Three live posts with the cables and fuse ends of a 240 V switch plug stand on this part, which holds them off an earthed steel back lined with 1 mm of insulation. With x from the case's load end, z from its centre line and heights from the steel, the post feet lie 26 mm up over x = 322 to 425, with M6 threads at x = 339 and 399, z = -123, 27 and 177; the back has M4 screw holes at (313, ±225), (366, ±225), (313, ±62) and (415, ±62), side walls stand at z = ±248, and 2 mm barriers at z = ±75 pass down to the lining from x = 396 on. Each post is pushed along z by 100 N of cable 26 mm above its foot and 7 N of fuse at 77 mm; bare live parts need 12.7 mm to steel, the room is at 40 °C, and the yearly need is 400.

One flat board can carry all three posts, and at 400 a year it needs no mould. I rout it from GPO-3 laminate, which insulates and resists tracking.

The thickness is 8 mm. The posts' M6 screws come up from below, and their heads and washers hang 5.6 mm under the board. That leaves 26 - 8 - 5.6 = 12.4 mm to the steel, and the lining makes good the last 0.3 mm. A 10 mm board would leave only 10.4 mm.

It is strong enough. The three posts together bring 3 x (100 x 26 + 7 x 77) = 9.4 N·m. Even if all of this fell on the narrowest section, 95 x 8 mm beside a barrier slot, the stress would be 9 MPa.

The board measures 130 x 474 mm. Two slots 2.3 mm wide, open at one edge, let the barriers through. Eight steel spacers, 17 mm long, stand on the lining around the M4 screws and hold the board up, 28 mm clear of the live screws' washers. The M4 screws are earthed, and their nuts stay more than 18 mm from the feet.

The part in CadQuery (millimetres):

```python
"""Load base. y = 0 is its top face, where the feet stand, 26 mm above the steel; the board reaches down to y = -8."""

import cadquery as cq

M4_HOLE = 4.5
AXIS_X = 744
POLE_PITCH = 150
LOAD_SCREWS = [(x, z) for x in (313, 366) for z in (-225, 225)]
LOAD_SCREWS += [(x, z) for x in (313, 415) for z in (-62, 62)]  # between the poles
FOOT_HOLE = 6.6
FOOT_HOLE_Z = 27
LOAD_FEET = (-405, -345)
LOAD_X = (300, 430)
LOAD_T = 8
BARRIER_T = 2
BARRIER_X = (396, 900)
PANEL_HALF, PANEL_R = 237, 5

LOAD_FOOT_HOLES = [(AXIS_X + x, k * POLE_PITCH + FOOT_HOLE_Z) for k in (-1, 0, 1) for x in LOAD_FEET]
BARRIER_Z, BARRIER_SLOT = (-POLE_PITCH / 2, POLE_PITCH / 2), BARRIER_T + 0.3


def circles(d, points):
    return cq.Workplane("XZ").pushPoints(points).circle(d / 2).extrude(LOAD_T)


def barrier_slots():
    return (
        cq.Workplane("XZ")
        .pushPoints([(sum(BARRIER_X) / 2, z) for z in BARRIER_Z])
        .slot2D(BARRIER_X[1] - BARRIER_X[0] + BARRIER_SLOT, BARRIER_SLOT)
        .extrude(LOAD_T)
    )


result = (
    cq.Workplane("XZ")
    .center(sum(LOAD_X) / 2, 0)
    .rect(LOAD_X[1] - LOAD_X[0], 2 * PANEL_HALF)
    .extrude(LOAD_T)
    .edges("|Y")
    .fillet(PANEL_R)
    .cut(barrier_slots())
    .cut(circles(FOOT_HOLE, LOAD_FOOT_HOLES))
    .cut(circles(M4_HOLE, LOAD_SCREWS))
)
```
